Between a small ball bearing and a mitre gear on the same 15 mm shaft we need something to keep them 49 mm apart. Count from the bearing's face. The bearing is 15 x 32 x 9, and only its inner ring may be touched, up to 20 mm across. At the far end the gear offers a flat ring from 18.6 to 27 mm in diameter; inside that is its open spline. On the way, centred at 31, the head of another screw, 14 mm across, comes within 11.1 mm of the shaft's axis while this part turns past it. An M6 screw clamps the stack with about 10 kN. Runs in oil. 3,000 a year.

The two ends need different diameters. At the bearing the sleeve must stay below 20, or it would rub on more than the inner ring. At the gear the flat ring only begins at 18.6, so a sleeve of 19 would miss it, as its 0.5 mm chamfer ends the face at 18. So it is 19 over most of its length, with a 24 mm collar on the last 3 mm.

The 19 mm body also passes the neighbouring screw head with 1.6 mm to spare. A plain 24 mm sleeve would hit it, since its radius of 12 is more than the 11.1 available.

The bore is 15.2, to slide over the shaft. That leaves a wall of 1.9 mm and a section of 102 mm², so 10 kN presses it with 98 MPa. At the bearing the 0.5 mm chamfers leave a face from 16.2 to 18 mm across, which is 48 mm², and there the pressure is 207 MPa. 42CrMo4 takes that too without settling, and the clamp stays tight. The piece is turned from both ends, since both faces must sit square between gear and bearing, and it needs no finish in oil.

The model, in CadQuery:

```python
"""Twist spacer. The bearing's face lies at Z = -31 and the gear's at Z = 18; the neighbouring screw head is centred at Z = 0."""

import cadquery as cq

LEAD_IN = 0.5
MITRE_TOE = 18
TILT_SEAT = 31

collar = (
    cq.Workplane("XY", origin=(0, 0, 15))
    .circle(24 / 2)
    .extrude(MITRE_TOE - 15)
    .faces("<Z")
    .edges()
    .chamfer(LEAD_IN)
)

result = (
    cq.Workplane("XY", origin=(0, 0, -TILT_SEAT))
    .circle(19 / 2)
    .extrude(TILT_SEAT + 15)
    .union(collar)
    .faces(">Z")
    .workplane(origin=(0, 0, MITRE_TOE))
    .hole(15.2)
    .faces("<Z or >Z")
    .edges()
    .chamfer(LEAD_IN)
)
```
